- Keeps a propeller's spinner running true. The spinner is a thin aluminium shell of about 0.7 kg, held only by one screw at its tip.
- Datum: propeller axis, at the inside of the spinner's tip.
- Spinner: inside radius 139.9 mm at 108.3 mm behind the tip, widening aft.
- Propeller hub: a cylindrical nose of 90 mm diameter passes through at that station. The spinner must slide on and off it by hand.
- Speed 3,000 rpm.
- Rain and engine vibration.
- Two ships a year with two propellers each: 4 pieces.

One screw at the tip cannot stop the wide end of the shell from wandering, so it needs a second support on the hub's nose. A flat ring does that.

I laser cut it from 1.5 mm 5052-H32, which welds to the aluminium shell. The outside is 279.6 mm, 0.1 mm inside the shell all round, so the ring finds its own station where the spinner narrows.

The bore is 90.4 mm. That slides over the 90 mm nose by hand and allows 0.2 mm of offset. Shell and ring together weigh about 0.9 kg, so at 3,000 rpm the offset gives 0.9 x 0.0002 x 314² = 18 N of unbalance, small for the hub. The part is painted after welding.

The part in build123d (millimetres):

```python
"""Spinner plate. It centres the spinner on the hub's nose. The origin is on the propeller axis, in the middle of the plate's thickness, 109 mm behind the inside of the spinner's tip."""

import math
from build123d import *

CLEAR = {3: 3.4, 4: 4.5, 5: 5.5, 6: 6.6, 8: 9, 10: 11, 12: 13.5, 16: 17.5, 20: 22}
CUT = Mode.SUBTRACT


def sin(degrees):
    return math.sin(math.radians(degrees))


def cos(degrees):
    return math.cos(math.radians(degrees))


def arc(radius, turn):
    """A step of a run: an arc that turns left (+) or right (-)."""
    return radius * math.radians(abs(turn)), turn


def ahead(spot, length, turn=0, left=0):
    """A spot is (u, v, heading). This is the spot one step further on, and so far to its left."""
    u, v, heading = spot
    chord = 2 * length / math.radians(turn) * sin(turn / 2) if turn else length
    end = heading + turn
    return u + chord * cos(heading + turn / 2) - left * sin(end), v + chord * sin(heading + turn / 2) + left * cos(end), end


def spots(start, steps):
    """A run is a first spot and steps of (length, turn): straights and arcs, each tangent to the last."""
    found = [start]
    for step in steps:
        found.append(ahead(found[-1], *step))
    return found


def plate(sketch, thickness):
    """A flat piece, half of it on each side of the XY plane."""
    with BuildPart() as flat:
        extrude(sketch, amount=thickness / 2, both=True)
    return flat.part


def disc(outer, inner, thickness, *circles):
    """A round plate; each circle of holes is (count, circle's diameter, hole's diameter, first angle)."""
    with BuildSketch() as outline:
        Circle(outer / 2)
        Circle(inner / 2, mode=CUT)
        for count, across, d, first in circles:
            with PolarLocations(across / 2, count, first):
                Circle(d / 2, mode=CUT)
    return plate(outline.sketch, thickness)


HUB_NOSE_R = 45
SPINNER_T = 1.5
SPINNER_RUN = ((CLEAR[8] / 2, 0, 0), [(18, 0), arc(70, 42), arc(330, 34)])
SPINNER_WAIST = ahead(spots(*SPINNER_RUN)[2], *arc(330, 20))

result = disc(2 * round(SPINNER_WAIST[0] - 0.05, 1), 2 * HUB_NOSE_R + 0.4, SPINNER_T)
```
